This is the front cross member of a trolley that carries a lifting mast under two rails. 12 a year, for indoor use.

Datum: middle of the underside; x right, y back, z up, in mm.

- Ends: between two upright legs at x = ±436, resting on their lower legs; one M10 bolt from below at x = ±385.
- Back, y = 40: two lengthwise members at x = ±140, z 0 to 100, each pressing down with 2.2 kN.
- Top, z = 120: rope sheave plates at the middle, 2.2 kN down at peak pull.
- Front, y = -40: a cabinet on four M8 screws at (x, z) = (-142, 14), (-142, 88), (162, 14), (162, 46).
- Top: a resistor on M4 screws at x = -394.5 and -245.5, y = 0.
- Underside, M4: a junction block at x = ±16, y = 3; an air regulator at x = 242 and 298, y = 0.
- Four cable clips, M3.

The neighbours set the outline at 872 x 80 x 120 mm, so the open choice is what fills it. I take S355 box tube, sawn to length: it welds to the trolley's other members, and its flat faces carry the units without brackets.

At the middle the load gives (2.2 + 1.1) kN x 0.436 m - 2.2 kN x 0.14 m = 1.13 kN m. With a 4 mm wall the section modulus is 49 cm³, so the stress is about 23 MPa.

The wall also has to hold threads. 4 mm gives an M4 screw almost six turns, so the light units and clips are tapped straight into it. An M8 screw would get only three. The cabinet's holes are therefore 11 mm, countersunk for flush blind rivet nuts, which go in from outside. The end bolts pass 11 mm holes in the lower wall, 51 mm from the open ends, where a nut can still be placed inside.

The part in build123d (millimetres):

```python
"""Front beam."""

import math
from build123d import *

UP = (0, 0, 1)
DOWN = (0, 0, -1)
RIGHT = (1, 0, 0)
BACK = (0, 1, 0)
FRONT = (0, -1, 0)
SIDES = (-1, 1)
GAUGE = 890
DECK = 2496
TROLLEY_Y = 50
ANGLE_T = 5
HANGER_T = 8
ANGLE_X = (GAUGE - HANGER_T) / 2
BEAM_W, BEAM_H, BEAM_WALL, BEAM_OFFSET = 80, 120, 4, 260
BEAM_L = 2 * (ANGLE_X - ANGLE_T)
FRONT_BEAM_Y = TROLLEY_Y - BEAM_OFFSET
FRAME_BOLT_X = 385
CABINET_X = 10
CABINET_Z = 2572
ROOT_Y = -140
SPIRAL_R = 53


def sin(degrees):
    return math.sin(math.radians(degrees))


def cos(degrees):
    return math.cos(math.radians(degrees))


def at(origin, z=UP, x=None):
    """A place whose own z, and x if given, point these ways."""
    return Location(Plane(origin, x_dir=x or (RIGHT if abs(tuple(z)[0]) < 1e-9 else None), z_dir=z))


PITCH = {3: 0.5, 4: 0.7, 5: 0.8, 6: 1, 8: 1.25, 10: 1.5, 12: 1.75, 16: 2}


def drilled(spots, d, depth, along=DOWN, **more):
    """Rows of a hole table. More: sink (a countersink's diameter), ream, blind, pointed, pitch."""
    return [dict(at=tuple(spot), along=tuple(along), d=d, depth=depth, **more) for spot in spots]


def tapped(spots, d, depth, along=DOWN, pitch=None, **more):
    return drilled(spots, d, depth, along, pitch=pitch or PITCH[d], **more)


def tap_drill(hole):
    """Diameter and depth of the drill under a thread; a blind one runs on for four pitches."""
    return round(hole["d"] - hole["pitch"] + 0.001, 1), hole["depth"] + 4 * hole["pitch"] * hole.get("blind", False)


def rod(d, start, length, along=UP, mode=Mode.ADD):
    with Locations(at(start, along)):
        Cylinder(d / 2, length, align=(Align.CENTER, Align.CENTER, Align.MIN), mode=mode)


def box_tube(width, height, wall, length, plane):
    """EN 10219 hollow section, with corners of twice the wall."""
    with BuildSketch(plane) as sketch:
        RectangleRounded(width, height, 2 * wall)
        RectangleRounded(width - 2 * wall, height - 2 * wall, wall, mode=Mode.SUBTRACT)
    extrude(sketch.sketch, amount=length)


def cut(*tables):
    for hole in (h for table in tables for h in table):
        rod(hole["d"], hole["at"], hole["depth"], hole["along"], Mode.SUBTRACT)
        if hole.get("blind") and "pitch" in hole:
            core, depth = tap_drill(hole)
            rod(core, hole["at"], depth, hole["along"], Mode.SUBTRACT)
        if hole.get("pointed"):
            core, depth = tap_drill(hole) if "pitch" in hole else (hole["d"], hole["depth"])
            with Locations(at(hole["at"], hole["along"]) * Pos(0, 0, depth)):
                Cone(core / 2, 0, 0.3 * core, align=(Align.CENTER, Align.CENTER, Align.MIN), mode=Mode.SUBTRACT)
        if "sink" in hole:
            with Locations(at(hole["at"], hole["along"])):
                Cone(hole["sink"] / 2, hole["d"] / 2, (hole["sink"] - hole["d"]) / 2, align=(Align.CENTER, Align.CENTER, Align.MIN), mode=Mode.SUBTRACT)


def clip(spot, normal, along, d):
    """A P-clip for a line of diameter d that passes over this spot."""
    aside = Vector(normal).cross(Vector(along)) * (d / 2 + 7)
    return dict(screw=tuple(Vector(spot) - aside), line=tuple(Vector(spot) + Vector(normal) * (d / 2 + 1)), normal=normal, along=along, d=d)


def clip_holes(clips, wall, **more):
    return [h for c in clips.values() for h in tapped([c["screw"]], 3, wall, tuple(-Vector(c["normal"])), **more)]


RIVET_NUTS = {4: (6, 3.5, 13), 8: (11, 6, 18)}  # by thread: hole, start and end of the thread


def rivet_holes(spots, d, wall, along):
    return drilled(spots, RIVET_NUTS[d][0], wall, along, sink=RIVET_NUTS[d][0] + 1)


BEAM_END_HOLES = drilled([(s * FRAME_BOLT_X, 0, BEAM_WALL) for s in SIDES], 11, BEAM_WALL)
CABINET_SCREWS = [(s * 152, y, 0) for s, high in zip(SIDES, (12, -30)) for y in (-62, high)]  # all four lie open in the wired cabinet
SPIRAL_HEAD_Y, REGULATOR_X, REGULATOR_Y = ROOT_Y - SPIRAL_R - FRONT_BEAM_Y - 14, 270, 12  # on the front beam's underside
SPIRAL_END_SCREWS, REGULATOR_SCREWS = [(s * 16, 0, 0) for s in SIDES], [(s * 28, REGULATOR_Y, 0) for s in SIDES]
FRONT_BEAM_CLIPS = {"bus": clip((170, -20, 0), DOWN, RIGHT, 6), "limit": clip((215, 0, 0), DOWN, FRONT, 6),
                    "ends": clip((-205, -15, BEAM_H), UP, BACK, 6), "station": clip((215, 0, BEAM_H), UP, (-sin(45), cos(45), 0), 6)}
CABINET_NUTS = rivet_holes([(CABINET_X + x, -BEAM_W / 2, CABINET_Z - DECK + y) for x, y, _ in CABINET_SCREWS], 8, BEAM_WALL, BACK)
RESISTOR_AT, RESISTOR_L = (-320, 0, BEAM_H), 165  # the lift's braking resistor lies outside the sealed cabinet
RESISTOR_SCREWS = [(s * (RESISTOR_L / 2 - 8), 0, 0) for s in SIDES]
FRONT_BEAM_HOLES = (BEAM_END_HOLES + CABINET_NUTS + tapped([Vector(RESISTOR_AT) + spot for spot in RESISTOR_SCREWS], 4, BEAM_WALL)
                    + tapped([(x, SPIRAL_HEAD_Y, 0) for x, _, _ in SPIRAL_END_SCREWS] + [(REGULATOR_X + x, 0, 0) for x, _, _ in REGULATOR_SCREWS], 4, BEAM_WALL, UP)
                    + clip_holes(FRONT_BEAM_CLIPS, BEAM_WALL))
holes = FRONT_BEAM_HOLES

with BuildPart() as part:
    box_tube(BEAM_W, BEAM_H, BEAM_WALL, BEAM_L, Plane(at((-BEAM_L / 2, 0, BEAM_H / 2), RIGHT, BACK)))
    cut(holes)

result = part.part
```
